Behind each wide drawer front in the rack's base goes a tray. Some trays hold the controller, others only stores; use one design, for 10 kg of contents.

Datum: the front panel's inner face (y), its middle (x), the slides' axis (z).

- The panel is welded to the tray.
- Slides: moving rails 497.9 mm apart, with holes for 4 mm rivets at y 50.5 and 280.5, z 0.
- Controller board: 100 × 70 mm, centred at y 105.5, on four clinched standoffs at 90 × 60 mm. With the drawer 210 mm out it must clear the deck's edge, which is at y -4.5.
- Clinched M4 nuts: x ±71, y 165.5 for the board's hood; x 13, y 255.5 for a cable clip.
- Cable exit: rearward at x 0, z -21, through a grommet for a 20 mm hole.
- Room: y up to 350, z from -49, where a cable pan lies, to 55.

Isopropanol is used for wiping. 180 a year.

Ten kilograms on a wide, thin floor is the main concern. The tray is laser cut and folded from 1.5 mm 304 sheet, 497.9 mm wide, 320 mm long and 75 mm high. Its floor lies 6 mm above the cable pan. Held only by its side walls, it would sag about 5 × 98 × 498³/(384 × 193,000 × 89) = 9 mm and touch the pan. The folded back wall and the welded front panel stiffen the other two edges.

The back wall stops short of the sides, so all three walls fold up from one blank. Left as the laser cuts them, the edges would be sharp where hands and wipes meet them, so the walls' top edges, their free ends down to the bends and the cable hole are broken by 0.3 mm on both faces before folding.

- Two 4.1 mm holes in each side take the slides' rivets, 43 mm above the underside.
- Seven 5.4 mm holes in the floor take clinched standoffs and nuts, as the sheet is too thin to tap. Trays for stores have them too.
- The board's rear edge is at y 140.5, so the open drawer brings it 210 - 140.5 - 4.5 = 65 mm clear of the deck.
- A 20 mm hole in the back wall takes the grommet.

The part in OpenSCAD (millimetres):

```openscad
// Wide tray. z = 0 is its underside, 43 mm below the slides' axis;
// y = 0 lies 275.5 mm behind the front panel's inner face.

$fn = 96;

DEPTH = 560;
TUBE = 38;
TUBE_R = 3;
FRAME_Z = 92;
BASE_Z = FRAME_Z + TUBE;
SHEET = 1.5;
BEND_R = 3;
EDGE_BREAK = 0.3;  // on the cut edges that hands, wipes and the grommet meet
CORNER = SHEET + BEND_R;
DECK_Z = [280, 780, 1280];
EDGE = 40;
CABLE_HOLE = 20;
CLINCH_HOLE = 5.4;  // for M4 clinch nuts and M3 standoffs
FACE_Y = DEPTH / 2 - TUBE_R;  // outer faces of fronts and back
INNER_Y = FACE_Y - SHEET;
BASE_H = DECK_Z[0] - EDGE - BASE_Z;
BASE_MID = BASE_Z + BASE_H / 2;
BAY = 565;
SEAM = 2;
FLANGE = 20;  // channel flanges
RETURN = 15;  // returns of the fronts
INSET = 22.5;  // bearers inside the bay
BEARER_Y = RETURN + SEAM - FACE_Y;  // front end of bearers and slides
SLIDE_T = 10.25;
SHIM_T = 0.8;  // none, one or two washers behind each slide set its gap, 10 to 10.5, in the welded bay
MOVING_HOLES = [35, 265];
TRAY_L = 320;
TRAY_H = 75;
TRAY_Z = BASE_Z + 12;
TRAY_BACK = TRAY_L - INNER_Y;
CONTROLLER_AT = [0, -170];
CONTROLLER_HOLES = [for (x = [-45, 45], y = [-30, 30]) [x, y]];
HOOD = [120, 200, 35];
HOOD_AT = [0, -110];
CLIP_ARM = 13;
LOOP_Z = 22;
TRAY_CLIP = [0, -20];

width = BAY - 2 * (INSET + SHIM_T + SLIDE_T);
length = TRAY_L - CORNER - 0.5;
eps = 0.1;

function row(count, pitch) = [for (k = [0 : count - 1]) (k - (count - 1) / 2) * pitch];

function feet(cover) = [for (x = row(2, cover[0] + FLANGE + 2)) [x, 0]];

// Upright outline with its two lower corners rounded.
module pan(width, height, r) {
    hull() {
        for (x = [-1, 1])
            translate([x * (width / 2 - r), r])
                circle(r);
        translate([-width / 2, height - 1])
            square([width, 1]);
    }
}

// What breaking takes off both faces of a cut edge; the edge lies at y = 0, the sheet below it.
module edge_corners() {
    x = SHEET / 2 + eps;
    side = EDGE_BREAK + 2 * eps;
    for (s = [-1, 1])
        polygon([[s * x, eps], [s * (x - side), eps], [s * x, eps - side]]);
}

// The web's outside lies on the x axis, and the legs rise from it.
module channel(width, leg) {
    difference() {
        pan(width, leg, CORNER);
        translate([0, SHEET])
            pan(width - 2 * SHEET, leg, BEND_R);
        for (x = [-1, 1])
            translate([x * (width - SHEET) / 2, leg])
                edge_corners();
    }
}

// Floor from the origin to a single leg at the far end.
module angle(reach, leg) {
    intersection() {
        channel(2 * reach, leg);
        square([reach + 1, leg + 1]);
    }
}

module clinch_hole() {
    translate([0, 0, -eps])
        cylinder(d = CLINCH_HOLE, h = SHEET + 2 * eps);
}

difference() {
    union() {
        // floor and sides
        translate([0, length / 2 - INNER_Y, 0])
            rotate([90, 0, 0])
                linear_extrude(length, center = true)
                    channel(width, TRAY_H);
        // back
        rotate([90, 0, 90])
            linear_extrude(width - 2 * CORNER - 1, center = true)
                angle(TRAY_BACK, TRAY_H);
    }

    // broken edges at the free ends of sides and back, above the bends
    for (s = [-1, 1])
        translate([0, 0, CORNER])
            linear_extrude(TRAY_H) {
                translate([s * (width - SHEET) / 2, length - INNER_Y])
                    edge_corners();
                translate([s * (width / 2 - CORNER - 0.5), TRAY_BACK - SHEET / 2])
                    rotate(-90 * s)
                        edge_corners();
            }

    // slide holes through both sides
    for (y = MOVING_HOLES)
        translate([0, BEARER_Y + y, BASE_MID - TRAY_Z])
            rotate([0, 90, 0])
                cylinder(r = 2.05, h = width + 2 * eps, center = true);

    // cable hole in the back
    translate([TRAY_CLIP[0], TRAY_BACK + eps, LOOP_Z])
        rotate([90, 0, 0])
            cylinder(d = CABLE_HOLE, h = CORNER + eps);
    translate([TRAY_CLIP[0], TRAY_BACK - SHEET / 2, LOOP_Z])
        rotate([90, 0, 0])
            rotate_extrude()
                translate([CABLE_HOLE / 2, 0])
                    rotate(90)
                        edge_corners();

    // cable clip
    translate([TRAY_CLIP[0] + CLIP_ARM, TRAY_CLIP[1], 0])
        clinch_hole();

    // controller
    for (p = CONTROLLER_HOLES)
        translate(CONTROLLER_AT + p)
            clinch_hole();

    // hood
    for (p = feet(HOOD))
        translate(HOOD_AT + p)
            clinch_hole();
}
```
